Hold down a 14 kg battery pack in a vehicle that runs over floor joints, so that it can't hop. One per vehicle, 200 a year.

The pack stands between two chassis walls. Their top edges are at 200 mm above the floor, 10 mm thick, with inner faces 130 mm either side of the middle. The pack's top is 256 mm wide and lies at 196 mm. The pack is 204 mm long, with its centre of mass in the middle, under its handle. Your part crosses it behind the handle, with its own middle 38.5 mm from the pack's rear end. A foam strip of 36 × 236 × 6 mm will be glued under your part and must be squeezed by about a third.

The part also carries a post for the body cover. The post is 16 mm in diameter, stands upright in the middle and has an M5 thread in its foot.

Allow for an upward jolt equal to the pack's own weight, 140 N. Service staff remove the part whenever they change the pack.

A flat bar across the two walls is enough. Lying on their edges at 200 mm, it leaves 4 mm above the pack, which squeezes the 6 mm foam by a third without any adjustment.

The bar is laser-cut from 5 mm S355, 40 × 286 mm, so it overhangs each wall by 3 mm. It lies behind the pack's centre of mass, so a jolt tips the pack up about its rear lower edge, and the bar must hold 140 N × 102 / 38.5 = 371 N. The foam brings half of this to each side: 186 N × 76 mm = 14.1 N m at the middle. With the post's countersunk hole taken off, 28.8 × 5 mm remains there, and the stress is 118 MPa, a third of the steel's yield strength. Each millimetre that the foam gives lets the pack's front end rise by 5.3 mm, so the foam must be a firm one: squeezed by a third, it must already press with these 371 N, which is 0.044 N/mm² on its 36 × 236 mm. A softer one lets the front end hop.

The post's M5 screw comes from below. Its head is sunk into the 5 mm, so the underside stays flat for the foam. Two M5 screws at each end, 20 mm apart, go down into the walls' edges. Their spacing helps the bar to resist a pull on the post. Corners of R5 are kind to hands and cables.

The model, in CadQuery:

```python
"""Battery clamp. The origin is the middle of its underside, which lies 200 above the floor; y runs across the vehicle."""

import cadquery as cq

THIN = 5
MID = 10
GIRDER_Y = 130
GIRDER_OUT = GIRDER_Y + MID
CLAMP_W = 40
CLEAR = {3: 3.4, 4: 4.5, 5: 5.5, 6: 6.6, 8: 9, 10: 11}  # ISO 273, medium


def sunk(wp, d):
    """A hole for an ISO 10642 head, at the current places."""
    return wp.cskHole(CLEAR[d], 2 * 1.12 * d, 90)


plate = (
    cq.Workplane("XY")
    .rect(CLAMP_W, 2 * GIRDER_OUT + 6)
    .extrude(THIN)
    .edges("|Z")
    .fillet(5)
    .faces(">Z")
    .workplane(origin=(0, 0, 0))
    .rarray(20, 2 * GIRDER_Y + MID, 2, 2)
    .hole(CLEAR[5])
)

result = sunk(plate.faces("<Z").workplane(origin=(0, 0, 0)), 5)
```
